Needed: the inner end fitting of a drone's folding arm, 120 a year. Datum: the arm's axis at the fitting's back face; x outward, z up.

- Arm tube: 20 mm outside, 1 mm wall, starting at x 10. It must not turn or pull out.
- Three phase leads and a lamp lead run through tube and fitting in a grommet for a 15 mm hole. Nothing may enter the tube's bore.
- Hinge: a level 4 mm pin at x 6, z -15, between cheeks 24.2 mm apart that end at x 12. The arm folds down 90 degrees and its inner length then lies 3.5 mm deep between them, its underside at 12.5 mm from the axis meeting a stop 22 mm from the pin.
- The back face bears on a stop from z 8 upward.
- A latch 8 mm wide hooks over a lug: top at z 32, outer face at x 12. The lug passes a slot 10 mm wide.

Thrust is 30 N at x 352. The latch pulls with up to 160 N.

Thrust gives 30 N x 346 mm = 10.4 N m about the pin, so the back is a solid block 24 mm wide that meets the stop flat. An 8 mm lug rises from it for the latch. It is 12 mm deep along the arm, and 160 N at its top bends it to only 16 N/mm2.

Outboard, a 25 mm sleeve takes 28 mm of tube in a 20.1 mm bonded seat. Flats bring the sleeve to 24 mm, flush with the block and clear of the cheeks' ends. Folded, it lies only 3.5 mm deep between the cheeks, and is no more than 17.4 mm wide there. A ridge on top gives an M3 bolt about 5 mm of thread. A 6 mm bolt from the ridge ends flush with the tube's inner wall, so it locks the tube and leaves the bore to the leads.

I mill it from 6061, because pin hole, back face and tube seat together set the motor's angle. The lead bore has a 1 mm chamfer at the back.

CAD program (FreeCAD, mm):

```python
"""Arm root. A sleeve for the tube, with the pin's eye below and the latch's lug above. Origin on the arm's axis, at the root's back."""

import math
import FreeCAD as App
import Part
from FreeCAD import Vector

M3 = 3
PIN_PLAY = 0.03
LEAD_IN = 0.5
HUB_R = 140
FOLD_X = 134
FOLD_Z = -15
HINGE_PIN = 4
ROOT_X, ROOT_W, ROOT_LOW, ROOT_HIGH = 128, 24, -19.5, 13
LUG_W, LUG_TOP = 8, 32
SLEEVE_D, SLEEVE_END, SLEEVE_DEPTH, LEAD_BORE = 25, 166, 28, 15
TUBE_BOLT_X, TUBE_BOLT_L = 154, 6  # its tip stands in the tube's wall, and leaves the bore to the leads
TUBE_D, TUBE_WALL, TUBE_SEAT = 20, 1, 20.1  # wall and glued seat
RIDGE_TOP = TUBE_D / 2 - TUBE_WALL + TUBE_BOLT_L

head, length, eaves = HUB_R - ROOT_X, SLEEVE_END - ROOT_X, SLEEVE_D / 2 * math.sqrt(0.5)

block = Part.makeBox(head, ROOT_W, ROOT_HIGH - ROOT_LOW, Vector(0, -ROOT_W / 2, ROOT_LOW))
lug = Part.makeBox(head, LUG_W, LUG_TOP, Vector(0, -LUG_W / 2, 0))
root = block.fuse(lug).removeSplitter()
along = [e for e in root.Edges if e.BoundBox.XLength > head - 0.01]
root = root.makeFillet(5.5, [e for e in along if abs(e.CenterOfMass.z - ROOT_HIGH) < 0.01 and abs(e.CenterOfMass.y) < LUG_W])
along = [e for e in root.Edges if e.BoundBox.XLength > head - 0.01]
root = root.makeFillet(2, [e for e in along if abs(e.CenterOfMass.y) > ROOT_W / 2 - 0.01])

r, side = SLEEVE_D / 2, ROOT_W / 2
flat = math.sqrt(r**2 - side**2)  # flats, flush with the block and clear of the cheeks' ends
ridge = 2 * eaves - RIDGE_TOP  # a ridge, for the bolt's thread
middle = (math.asin(flat / r) + math.pi / 4) / 2
mid_y, mid_z = r * math.cos(middle), r * math.sin(middle)
low_right, high_right = Vector(head, side, -flat), Vector(head, side, flat)
low_left, high_left = Vector(head, -side, -flat), Vector(head, -side, flat)
eave_right, eave_left = Vector(head, eaves, eaves), Vector(head, -eaves, eaves)
top_right, top_left = Vector(head, ridge, RIDGE_TOP), Vector(head, -ridge, RIDGE_TOP)
outline = [
    Part.LineSegment(low_right, high_right),
    Part.Arc(high_right, Vector(head, mid_y, mid_z), eave_right),
    Part.LineSegment(eave_right, top_right),
    Part.LineSegment(top_right, top_left),
    Part.LineSegment(top_left, eave_left),
    Part.Arc(eave_left, Vector(head, -mid_y, mid_z), high_left),
    Part.LineSegment(high_left, low_left),
    Part.Arc(low_left, Vector(head, 0, -r), low_right),
]
sleeve = Part.Face(Part.Wire([c.toShape() for c in outline])).extrude(Vector(length - head, 0, 0))
root = root.fuse(sleeve).removeSplitter()

root = root.cut(Part.makeCylinder(LEAD_BORE / 2, length, Vector(0, 0, 0), Vector(1, 0, 0)))
root = root.cut(Part.makeCylinder(TUBE_SEAT / 2, SLEEVE_DEPTH, Vector(length - SLEEVE_DEPTH, 0, 0), Vector(1, 0, 0)))
root = root.makeChamfer(0.4, [e for e in root.Edges if e.isClosed() and abs(e.CenterOfMass.x - length) < 0.01])
root = root.makeChamfer(1, [e for e in root.Edges if e.isClosed() and abs(e.CenterOfMass.x) < 0.01])  # spares the leads

pin, down = Vector(FOLD_X - ROOT_X, ROOT_W / 2, FOLD_Z), Vector(0, -1, 0)
sink = HINGE_PIN / 2 + LEAD_IN
root = root.cut(Part.makeCylinder((HINGE_PIN + PIN_PLAY) / 2, ROOT_W, pin, down))
root = root.cut(Part.makeCone(sink, 0, sink, pin, down))
root = root.cut(Part.makeCylinder(M3 / 2, TUBE_BOLT_L, Vector(TUBE_BOLT_X - ROOT_X, 0, RIDGE_TOP), Vector(0, 0, -1)))

result = root
Part.show(result)
```
